- Holds the adjustable stop that the table of an air slide strikes on its way home.
- Datum: rear face of the cylinder body X 0 (X forward), centre line Y 0, machine bed Z 0.
- Body: M5 threads at Y -24.5 and 0, each at Z 5.5 and 16, which screws may enter by 7 mm. The body's top is at Z 21.
- Stop bolt: M10 x 1, 29 mm long, along X at Y -20.5, Z 28.5; a nut 14 mm across flats and 4 mm thick locks it from behind.
- The table's rear face comes back to X 1.5, above Z 24.
- Hardest knock: 982 N rearward on the bolt.
- Cap screw heads are 8.5 mm in diameter and 5 mm high.
- Top below Z 37, the level of the table's top, since a load may overhang it; stay off the bed.
- Indoors, some oil mist. 2,000 a year.

The bolt sits 7.5 mm above the body's top, so the bracket is a plate on the rear face with a tower above it. I mill both from one piece of 6061-T6 plate and anodise it.

The tower is 12 mm thick, which gives the M10 x 1 thread twelve turns, and 16 mm wide, enough for the lock nut to seat. The plate below is only 7 mm thick, so M5 x 12 screws enter the body by 5 mm. The tower starts at Z 21, just above the upper heads.

Bending is worst at the upper screws: 982 N × 12.5 mm on the 10.5 by 7 mm that a hole leaves below the tower gives 143 MPa, about half the alloy's yield. A 4.5 mm radius eases the inner corner.

Three screws hold it, two of them high, where the knock pulls hardest. The underside stands 1 mm off the bed, so that only the body bears there.

CAD program (build123d, mm):

```python
"""Rear bracket. Origin: the body's."""

import math
from collections import namedtuple
from build123d import *

Tap = namedtuple("Tap", "d pitch deep drilled")  # a tapped hole: the tap goes to deep, the core hole to drilled
EDGE = 0.3  # broken edges and hole mouths
DRILL_POINT = 140
M5_CLEAR = 5.5
BODY_H = 21
BORE_PITCH = 24.5  # between the body's two cylinder bores; its rear M5 threads are as far apart in Y
BRACKET_SCREW_Z = (5.5, 16)
REAR_SCREW_Y = (-BORE_PITCH, 0)
BRACKET_TOP = 36
REAR_T, TOWER_T, TOWER_W, TOWER_CHAMFER, REAR_BOTTOM = 7, 12, 16, 3, 1
REAR_END_Y, TOWER_ROOT_R = 4.5, 4.5
STOP_Z = 28.5
REAR_STOP_Y = -20.5
STOP_D = 10
STOP_PITCH = 1
REAR_SCREWS = [(REAR_SCREW_Y[0], BRACKET_SCREW_Z[0]), *[(y, BRACKET_SCREW_Z[1]) for y in REAR_SCREW_Y]]
STOP_TAP = Tap(STOP_D, STOP_PITCH, TOWER_T, TOWER_T)
FORWARD = (1, 0, 0)
BACK = (-1, 0, 0)


def outline(corners, plane=Plane.XZ):
    """A sketch through the corners; on XZ they are (radius, z) of a turned piece."""
    with BuildSketch(plane) as sketch:
        Polygon(*corners, align=None)
    return sketch.sketch


def holes(mouths, facing, *steps, edge=EDGE, point=False):
    """Cuts a stepped hole, (diameter, depth) from the mouth inward, at each mouth in a face that looks along facing."""
    first = steps[0][0] / 2
    corners, top = [(0, 0), *[(first + edge, 0)] * bool(edge)], edge
    for d, deep in steps:
        corners += [(d / 2, -top), (d / 2, -deep)]
        top = deep
    corners.append((0, -top - point * steps[-1][0] / 2 / math.tan(math.radians(DRILL_POINT / 2))))
    with BuildPart() as cutter:
        revolve(outline(corners), Axis.Z)
    with Locations(*[Plane(mouth, z_dir=facing) for mouth in mouths]):
        add(cutter.part, mode=Mode.SUBTRACT)


def tapped(mouths, facing, tap, point=True, edge=EDGE):
    """Cuts a tapped hole with its core hole at each mouth."""
    core = [(tap.d - tap.pitch, tap.drilled)] * (tap.drilled > tap.deep)
    holes(mouths, facing, (tap.d, tap.deep), *core, edge=edge, point=point and bool(core))


def tower_outline(bottom):
    near, far = REAR_STOP_Y - TOWER_W / 2, REAR_STOP_Y + TOWER_W / 2
    return [(far, bottom), (far, BRACKET_TOP - TOWER_CHAMFER), (far - TOWER_CHAMFER, BRACKET_TOP), (near + TOWER_CHAMFER, BRACKET_TOP),
            (near, BRACKET_TOP - TOWER_CHAMFER), (near, bottom)]


def rear_bracket_outline():
    return [(REAR_STOP_Y - TOWER_W / 2, REAR_BOTTOM), (REAR_END_Y, REAR_BOTTOM), (REAR_END_Y, BODY_H), *tower_outline(BODY_H)[:-1]]


with BuildPart() as bracket:
    with BuildSketch(Plane.YZ) as plate:
        Polygon(*rear_bracket_outline(), align=None)
        fillet(plate.vertices().sort_by_distance((*tower_outline(BODY_H)[0], 0))[0], TOWER_ROOT_R)
    extrude(amount=-REAR_T)
    extrude(outline(tower_outline(BODY_H), Plane.YZ), TOWER_T, dir=BACK)
    for end in (0, -1):
        chamfer(bracket.faces().sort_by(Axis.X)[end].edges(), EDGE)
    tapped([(0, REAR_STOP_Y, STOP_Z)], FORWARD, STOP_TAP)
    tapped([(-TOWER_T, REAR_STOP_Y, STOP_Z)], BACK, STOP_TAP)
    holes([(0, y, z) for y, z in REAR_SCREWS], FORWARD, (M5_CLEAR, REAR_T))

result = bracket.part
```
